A sealed contactor needs a shell round its solenoid that also leads the magnetic flux back from the pole plate to the plunger. Heights are from the shell's outer floor.

- A steel sleeve, 21 mm across, stands on the inner floor and passes on about 0.16 mWb while the coil holds.
- The pole plate, 44.8 mm across, lies with its underside at 19.1 mm and hands its flux to the wall.
- An O-ring of 1.5 mm cord sits on a 42.6 mm seat, centred at 23.7 mm, and needs 20 % squeeze. The shell is pushed over it.
- Resin is poured above the O-ring and round the outside, and must grip the wall on both sides.
- Two live collars, 15.9 mm across, are centred 13.3 mm off the axis with undersides at 47.2 mm. At least 2 mm of resin must part them from the shell.
- The surrounding bore is 48.4 mm at the floor.
- It holds nitrogen at 0.15 MPa. Yearly need: 200,000.

The shell must be gas-tight and magnetic, so I draw it in one piece from DC01 sheet and nickel it. A welded tube and disc would add a seam that can leak.

The O-ring's squeeze sets the bore at 45 mm. With 1.5 mm sheet the outside is 48 mm. The tightest flux section is the floor at the sleeve's edge: π x 21 x 1.5 = 99 mm², or 1.6 T at 0.16 mWb, which low-carbon steel still carries. The wall has more than twice that section.

The height is 45.2 mm. The rim then ends 2 mm below the live collars and about 2.5 mm from their nearest edge, and resin can close over it. The blank is about twice the cup's diameter, so it takes two draws. The inner corner radius of 3 mm, two thicknesses, keeps the floor from tearing.

At the mouth a 20 degree lead-in opens the bore to 45.6 mm, the O-ring's size before it is squeezed, so the edge doesn't shave it.

The part in CadQuery (millimetres):

```python
"""Iron cup."""

from math import radians, tan
import cadquery as cq

CUP_OD, CUP_T, CUP_H, CUP_CORNER, CUP_LEAD = 48, 1.5, 45.2, 3, 0.8
LEAD_IN_ANGLE = 20
CUP_R = CUP_OD / 2 - CUP_T


def lean(height, angle):
    return height * tan(radians(angle))


def cup_form(radius, corner, height):
    return cq.Workplane("XY").circle(radius).extrude(height).faces("<Z").edges().fillet(corner)


# leads the O-ring in
lead_in = (
    cq.Workplane("XZ")
    .moveTo(0, CUP_H - CUP_LEAD)
    .lineTo(CUP_R, CUP_H - CUP_LEAD)
    .lineTo(CUP_R + lean(CUP_LEAD, LEAD_IN_ANGLE), CUP_H)
    .lineTo(0, CUP_H)
    .close()
    .revolve(360, (0, 0, 0), (0, 1, 0))
)

result = (
    cup_form(CUP_OD / 2, CUP_CORNER + CUP_T, CUP_H)
    .cut(cup_form(CUP_R, CUP_CORNER, CUP_H).translate((0, 0, CUP_T)))
    .cut(lead_in)
)
```
